The head of a stage light needs a cover on each of its two sides. The sides are alike when turned half round the beam, so 4,000 a year. Datum: the tilt axis where it crosses the beam; x along the axis, y toward the cover, z forward.

- M3 screws with 6.9 mm flanges go into metal tabs whose faces lie at y 30: x ±48, z 85 and x ±60.5, z -33.
- It must clear a wheel 90 mm across, centred at x -23, y 23, from z 12 to 27.
- Openings: a lens collar 88 mm across at the front, bearing housings 53 mm across on the tilt axis, and a 60 mm fan behind a wire guard at the rear.
- The head tilts 135° either way from beam up, between arms 174 mm apart and over a crossbar 90 mm from the tilt axis. The crossbar is scooped to 124 mm in the middle for the nose.
- Air inside may reach 75 °C and must get out near z -45. No 12 mm finger may enter.
- A label, 65 x 35 mm, needs a protected place.

A curved, light cover at this number is a moulding. PC-ABS keeps its shape at 75 °C better than ABS, and a V0 grade suits a housing round a hot lamp. The wall is about 2.5 mm.

The cover ends in the plane of the beam and opens toward it, so it leaves a two-part tool in one direction. Since it fits both sides, one tool is enough. It is widest near the tilt axis, about 171 mm, and its crown rises to 73 mm there to clear the wheel. It narrows toward nose and tail. The tail reaches 84.5 mm from the tilt axis and clears the crossbar by 5 mm. The crown of the nose reaches 118 mm and passes through the 124 mm scoop; the nose's sides would strike the crossbar with the beam straight down, but the tilt stops short of that.

Four tapered wells take the screws down to the tabs, so short M3 screws do. The rear two are 7.8 mm wide at the floor and leave the flanges 0.45 mm all round, a little more than the 0.4 mm that the 3.8 mm holes allow for bent tabs; at 7.2 mm they would leave only 0.15 mm, and a screw might jam. Half-round notches leave 1 mm round the lens collar and the bearing housings. Seven slots, 82 x 3 mm, let the air out and keep fingers out; behind the 52 mm rear opening the fan's wire guard keeps them off the blades. The label lies in a 1.8 mm recess whose floor follows the crown; the wall is carried inward behind it. The recess is 66 x 36 mm, since one of the label's own 65 x 35 mm would leave no play. Its corners are rounded to 3.5 mm and a square label would foul them, so the label's designer is asked to round the label's corners to 3.5 mm too. Some inside corners stay sharp, a weakness under knocks.

The model, in FreeCAD:

```python
"""Head cover."""

import FreeCAD as App
import Part
from FreeCAD import Vector

WALL = 2.5
DRAFT = 1.5
COVER_HOLE = 3.8
FAN_SIZE = 60
TILT_HOUSING_D = 53
CHASSIS_X = 70.5
NOSE, TAIL = 104, -84
COVER_ROWS = (  # z, lean, half width at the seam, shoulder edge, shoulder root, spine edge, crown
    (TAIL, 19.5, 69, (54, 45.5), (50.5, 47), (48, 53.5), 57.5),
    (0, 0, 85, (77.5, 51), (60, 58), (55, 69), 73),
    (50, 0, 82, (71, 41), (59, 49), (55.5, 61.5), 70.5),
    (NOSE, -DRAFT, 63, (59, 26), (55.5, 27.5), (54, 42), 58))
LABEL_SIZE, LABEL_Z, LABEL_DEPTH = (66, 36), 50.5, 1.8  # the recess; the label itself is 65 x 35
VENT_SIZE, VENT_PITCH, VENT_Z = (82, 3), 5.4, -43.5
TAB_Y, FRONT_WELL, REAR_WELL = 30, (48, 85, 12), (60.5, -33, 8.6)  # x, z, diameter (0.8 less at the floor)
WELLS = [(side * x, z, d) for x, z, d in (FRONT_WELL, REAR_WELL) for side in (-1, 1)]
COLLAR_D = 88


def cover_section(row, inset):
    z, lean, seam, edge, root, spine, crown = row
    side = [(seam + (seam - edge[0]) * 10 / edge[1], -10), edge, root, spine]
    points = [Vector(-x, y, 0) for x, y in side[::-1]] + [Vector(x, y, 0) for x, y in side]
    arc = Part.Arc(points[-1], Vector(0, crown, 0), points[0]).toShape()
    wire = Part.Wire(Part.makePolygon(points).Edges + [arc])
    if inset:
        wire = wire.makeOffset2D(-1.06 * inset, 2).Wires[0]
    else:
        # round the corners on a short prism and take its top outline
        prism = Part.Face(wire).extrude(Vector(0, 0, -10))
        corners = [e for e in prism.Edges
                   if e.BoundBox.ZLength > 5
                   and round(abs(e.Vertexes[0].X), 1) in (edge[0], spine[0])]
        prism = prism.makeFillet(1.5, corners)
        wire = max(prism.Faces, key=lambda f: f.CenterOfMass.z).OuterWire
    shift = inset * ((z == TAIL) - (z == NOSE))
    wire = wire.translated(Vector(0, 0, shift))
    wire = wire.rotated(Vector(0, 0, 0), Vector(1, 0, 0), lean)
    return wire.translated(Vector(0, 0, z))


def cover_body(inset):
    """The solid half of the head: a straight tail and a curved nose that meet in a crease."""
    sections = [cover_section(row, inset) for row in COVER_ROWS]
    tail = Part.makeLoft(sections[:2], True, False, False, 8)
    nose = Part.makeLoft(sections[1:], True, False, False, 8)
    return tail.fuse(nose)


def cover_wells(grow=0):
    y = TAB_Y + WALL - min(2 * grow, WALL)
    return Part.makeCompound([
        Part.makeCone(d / 2 - 0.4 + grow, d / 2 + 0.4 + grow, 42, Vector(x, y, z), Vector(0, 1, 0))
        for x, z, d in WELLS])


def cover_notches():
    """The halves of the holes for the lens mount, the tilt housings and the fan's air."""
    notches = [
        Part.makeCylinder(COLLAR_D / 2 + 1, 60, Vector(0, 0, NOSE - 8)),
        Part.makeCylinder(FAN_SIZE / 2 - 4, 60, Vector(0, 0, TAIL + 16), Vector(0, 0, -1))]
    for side in (-1, 1):
        notches.append(Part.makeCylinder(
            TILT_HOUSING_D / 2 + 1, 60, Vector(side * CHASSIS_X, 0, 0), Vector(side, 0, 0)))
    return Part.makeCompound(notches)


def rounded_block(width, height, depth, z, radius):
    """A block that reaches down from y = 80, with its upright edges rounded."""
    block = Part.makeBox(width, depth, height, Vector(-width / 2, 80 - depth, z - height / 2))
    upright = [e for e in block.Edges if abs(e.Vertexes[0].Y - e.Vertexes[1].Y) > 1]
    return block.makeFillet(radius, upright)


def cover_label(grow=0):
    """The label's recess, whose floor follows the crown."""
    block = rounded_block(
        LABEL_SIZE[0] + 2 * grow, LABEL_SIZE[1] + 2 * grow, 25, LABEL_Z, 3.5 + grow)
    return block.cut(cover_body(0).translated(Vector(0, -LABEL_DEPTH - grow, 0)))


below_seam = Part.makeBox(400, 100, 400, Vector(-200, -100, -200))
screw_holes = Part.makeCompound([
    Part.makeCylinder(COVER_HOLE / 2, 2 * (WALL + 0.5), Vector(x, TAB_Y - 0.5, z), Vector(0, 1, 0))
    for x, z, _ in WELLS])
vents = Part.makeCompound([
    rounded_block(VENT_SIZE[0], VENT_SIZE[1], 36, VENT_Z + i * VENT_PITCH, 0.8)
    for i in range(-3, 4)])

cavity = cover_body(WALL).cut(cover_wells(1.6)).cut(cover_label(2.2))
result = (
    cover_body(0)
    .cut(cavity)
    .cut(below_seam)
    .cut(cover_label())
    .cut(cover_wells())
    .cut(screw_holes)
    .cut(cover_notches())
    .cut(vents)
    .removeSplitter()
)
Part.show(result)
```
